A motor's wiring chamber must stay dry under water jets, at up to 90 °C, and be opened now and then for repairs. Design the seal between its rear face and the lid.

Both faces are flat, 82 mm square, with corners on a 103.5 mm circle. The chamber is a 74 mm bore, chamfered to 75 mm at its edge, with four 11 mm wide channels. Their round ends are centred on an 84 mm circle at 45, 135, 228 and 315°, and their corners with the bore are rounded to 3.5 mm. Four M3 screws pull the lid down, on an 85 mm circle at 30, 120, 210 and 300°. All angles run anticlockwise from the front. The lid is a 3 mm aluminium plate, so the seal has to close at a light squeeze. 1,500 a year.

The land is only 3.5 mm wide at the flats, and its inner edge runs round four channels. An O-ring groove along that path would be milled on every motor. A flat gasket follows it for the price of a steel-rule die.

I cut it from 1 mm nitrile sheet of 50 Shore A, which stands the heat. The screws squeeze it to 0.8 mm, a fifth, which a soft sheet allows without bowing the lid much.

The outline matches the two faces, and the window matches chamber and channels, so no rubber hangs into the wiring. The screw holes are 3.4 mm. They keep 3.8 mm of rubber on their chamber side, so water that creeps along a screw still meets the seal.

CAD program (CadQuery, mm):

```python
"""Gasket."""

from math import cos, hypot, radians, sin
import cadquery as cq

CLEARANCE = {3: 3.4, 4: 4.5, 5: 5.5}
BODY = 82
BODY_CORNER_D = 103.5
CHAMBER_D = 74
CHANNEL_W = 11  # width of the chamber's channels
COVER_PCD = 85
COVER_ANGLE = 30
CARRIER_PCD = 84
EAR_ANGLES = (45, 135, 228, 315)  # one channel is out of step, so the window matches one way round only
GASKET_T = 1


def polar(radius, angle):
    return radius * cos(radians(angle)), radius * sin(radians(angle))


def clipped_square(width, corner_d, height):
    corners = cq.Workplane("XY").circle(corner_d / 2).extrude(height)
    return cq.Workplane("XY").rect(width, width).extrude(height).intersect(corners)


def eared_circle(diameter, ear_w, height):
    """The chamber's bore with its four channels, whose round ends are centred on CARRIER_PCD."""
    bore = cq.Workplane("XY").circle(diameter / 2).extrude(height)
    for angle in EAR_ANGLES:
        ear = (
            cq.Workplane("XY")
            .center(*polar(CARRIER_PCD / 4, angle))
            .slot2D(CARRIER_PCD / 2 + ear_w, ear_w, angle)
            .extrude(height)
        )
        bore = bore.union(ear)

    def is_ear_root(edge):
        c = edge.Center()
        return abs(hypot(c.x, c.y) - diameter / 2) < 0.01 and min(abs(c.x), abs(c.y)) > 1

    return bore.edges("|Z").filter(is_ear_root).fillet(3.5)


gasket = (
    clipped_square(BODY, BODY_CORNER_D, GASKET_T)
    .cut(eared_circle(CHAMBER_D, CHANNEL_W, GASKET_T))
    .faces(">Z")
    .workplane(origin=(0, 0, GASKET_T))
    .polarArray(COVER_PCD / 2, COVER_ANGLE, 360, 4)
    .hole(CLEARANCE[3])
)

result = gasket
```
